Background: a chair's seat moves 63.5 mm fore and aft, with steel guides that run along the two long edges of a fixed steel plate. Something must separate steel from steel at each edge. Two per chair, 4,000 a year.

Datum: the plate's edge, outward positive.
- Plate: 6.35 mm thick plus about 0.04 mm of paint, 240 mm long, with square ends.
- Guide: inside height 14.85 mm, with a fully rounded bottom that lies 4.5 mm outside the edge.
- The piece stays with the plate while the guide travels.
- Worst load: 1,700 N down on one edge, when somebody leans on an armrest.
- It should move by hand without grease, rattle little, and go on without tools.

Acetal slides dry on painted steel and keeps its size in damp rooms, so the piece is one acetal moulding: a trough that caps the plate's edge by 8 mm.

The pocket is 6.75 mm high at its bottom and opens by 0.55 degrees a side towards the mouth, which frees the core and leads the trough onto the plate. Walls of 3.7 mm bring the outside to 14.35 mm, so the guide has 0.5 mm play in height. The nose reaches 4 mm past the edge, leaving 0.5 mm there, and its 6.9 mm radii follow the rounded guide.

The thickest plate sets the pocket's height. Rolled plate can be some 0.25 mm over its 6.35 mm, which makes 6.64 mm with paint and leaves 0.11 mm at the pocket's bottom. A pocket of 6.41 mm would clear 6.35 mm and its paint by 0.02 mm, but its mouth, 6.56 mm high, would be 0.08 mm too low for the thick plate. The price is that a 6.35 mm plate has 0.36 mm of play in the pocket, which adds some rattle while the chair is empty.

Closed ends, 3.5 mm thick, hook over the plate's ends and keep the slide from travelling with the seat. No screw or glue is needed, since the guide holds it on.

The flat that carries load is about 5.1 × 248 mm, so 1,700 N presses with 1.3 MPa, low for acetal. The piece is symmetrical, and one mould serves both edges.

The part in OpenSCAD (millimetres):

```openscad
/* Seat slide. A trough that caps one edge of the top plate; that edge lies along y. */

$fn = 96;

HEAVY_PLATE = 6.35;
TOP_L = 240;
SLIDE_WALL = 4;
SLIDE_LAP = 8;
SLIDE_NOSE_R = 6.9;

wall = SLIDE_WALL;
taper = 0.55;
eps = 0.01;

// tapered section with its mouth at x = -SLIDE_LAP and a rounded nose
module nose_profile(width) {
    steps = $fn / 4;
    sweep = 90 - taper;
    nose_x = wall - SLIDE_NOSE_R;
    nose_y = width / 2 - (SLIDE_LAP + wall) * tan(taper)
        - SLIDE_NOSE_R * tan(sweep / 2);

    polygon(concat(
        [[-SLIDE_LAP, -width / 2]],
        [for (i = [-steps:0])
            [nose_x + SLIDE_NOSE_R * cos(i * sweep / steps),
             -nose_y + SLIDE_NOSE_R * sin(i * sweep / steps)]],
        [for (i = [0:steps])
            [nose_x + SLIDE_NOSE_R * cos(i * sweep / steps),
             nose_y + SLIDE_NOSE_R * sin(i * sweep / steps)]],
        [[-SLIDE_LAP, width / 2]]
    ));
}

// its height leaves room for paint and for plate rolled 0.25 mm too thick
module slot() {
    depth = SLIDE_LAP + eps;
    flare = 2 * depth * tan(taper); // the slot is wider at the mouth
    length = TOP_L + 0.8;
    height = HEAVY_PLATE + 0.4;

    translate([-depth, 0, 0])
        rotate([90, 0, 90])
            linear_extrude(
                height = depth,
                scale = [length / (length + flare), height / (height + flare)]
            )
                square([length + flare, height + flare], center = true);
}

module slide() {
    length = TOP_L + 2 * wall;
    height = HEAVY_PLATE + 2 * wall;

    difference() {
        // the nose fillets meet in a mitre at each corner
        intersection() {
            linear_extrude(height = height + 2 * eps, center = true)
                nose_profile(length);
            rotate([90, 0, 0])
                linear_extrude(height = length + 2 * eps, center = true)
                    nose_profile(height);
        }
        slot();
    }
}

slide();
```
